- Front skin of a laboratory washer's console: the user presses 24 switches through it and reads a display. Gloves, buffers, water and 70% ethanol touch it daily; nothing may seep in.
- It lies in a recess of 136.4 x 174.4 mm, 0.25 mm deep, corners R12.2. Datum: the recess's centre; x right, y up the slope.
- Switches, in mm:
  - x -57, -44, -31, each at y -11, -30, -49, -68
  - (8, -22), (-8, -41), (8, -41), (24, -41), (8, -60)
  - x 51 at y 64, 46.5, 29, 11.5, -15, -43, -72; the last is Start
- Each plunger is 3.5 mm wide, stands 0.45 mm above the recess's floor in a 9.5 mm hole, and clicks at 2.6 N within 0.3 mm.
- Display pane: 107 x 70 mm, centred at (-12.5, 37), flush with the floor. The console's opening beneath it is 99 x 62 mm.
- 1,500 a year.

One unbroken film over all 24 switches leaves no gaps round the keys. Polyester suits this: it withstands ethanol and flexes under a finger. At 0.25 mm it is as thick as the recess is deep, so only the glue's 0.05 mm stands proud, too little to catch a cloth.

**Keys.** The plungers stand 0.45 mm above the floor, so a flat film would hold them pressed. Each key is therefore formed 0.6 mm high, which with 0.05 mm of glue beneath the film leaves 0.2 mm of free play. The sides slope at 45°. The smallest keys are 11 mm wide at the foot, so they stand on the console 0.75 mm outside the 9.5 mm holes. Start is the largest, 21 mm across.

**Bond.** The film is glued down with transfer tape 0.05 mm thick, cut away under the keys. At least 2 mm of flat film remains between keys and 4.5 mm round the rim.

**Window.** It is cut out at 97 x 60 mm, so the display is read through the pane alone. The film overlaps the pane by 5 mm all round, which seals it and hides the edge of the console's opening.

The keys are formed hot over a plate; window and outline are then cut with a steel-rule die.

The part in CadQuery (millimetres):

```python
"""Keypad. Embossed polyester film; its underside lies on z = 0.

The recess's centre, the brief's datum, lies at (0, 100) here: u is the brief's x, v its y + 100.
"""

import cadquery as cq

KEYPAD_W, KEYPAD_V, KEYPAD_R, FILM, EMBOSS = 136, (13, 187), 12, 0.254, 0.6  # 10 mil film
SCREEN = (-12.5, 137)
WINDOW = (97, 60)
WINDOW_R = 1.2
KEYS = ([(u, v, 11, 15, 1.5) for v in (89, 70, 51, 32) for u in (-57, -44, -31)]  # u, v, width, length, radius
        + [(8 + 16 * i, 59 + 19 * j, 12, 14, 1.5) for i, j in ((0, 1), (-1, 0), (0, 0), (1, 0), (0, -1))]
        + [(51, 164 - 17.5 * k, 16, 13, 1.5) for k in range(4)]
        + [(51, 85, 17, 17, 8.5), (51, 57, 17, 17, 8.5), (51, 28, 21, 21, 10.5)])


def rounded_rect(w, l, r):
    return cq.Sketch().rect(w, l).vertices().fillet(r)


def key_domes():
    domes = cq.Workplane("XY")
    for u, v, w, l, r in KEYS:
        # outline at the foot of the dome; the 45 degree flank narrows it by EMBOSS all round
        foot = cq.Sketch().circle(r) if 2 * r == w else rounded_rect(w, l, r + EMBOSS)
        dome = cq.Workplane("XY").center(u, v).placeSketch(foot).extrude(EMBOSS, taper=45)
        domes = domes.add(dome.val())
    return domes.combine()


domes = key_domes()
window = (
    cq.Workplane("XY")
    .center(*SCREEN)
    .placeSketch(rounded_rect(*WINDOW, WINDOW_R))
    .extrude(FILM)
)
keypad = (
    cq.Workplane("XY")
    .center(0, sum(KEYPAD_V) / 2)
    .placeSketch(rounded_rect(KEYPAD_W, KEYPAD_V[1] - KEYPAD_V[0], KEYPAD_R))
    .extrude(FILM)
    .union(domes.translate((0, 0, FILM)))
    .cut(domes)
    .cut(window)
)

result = keypad
```
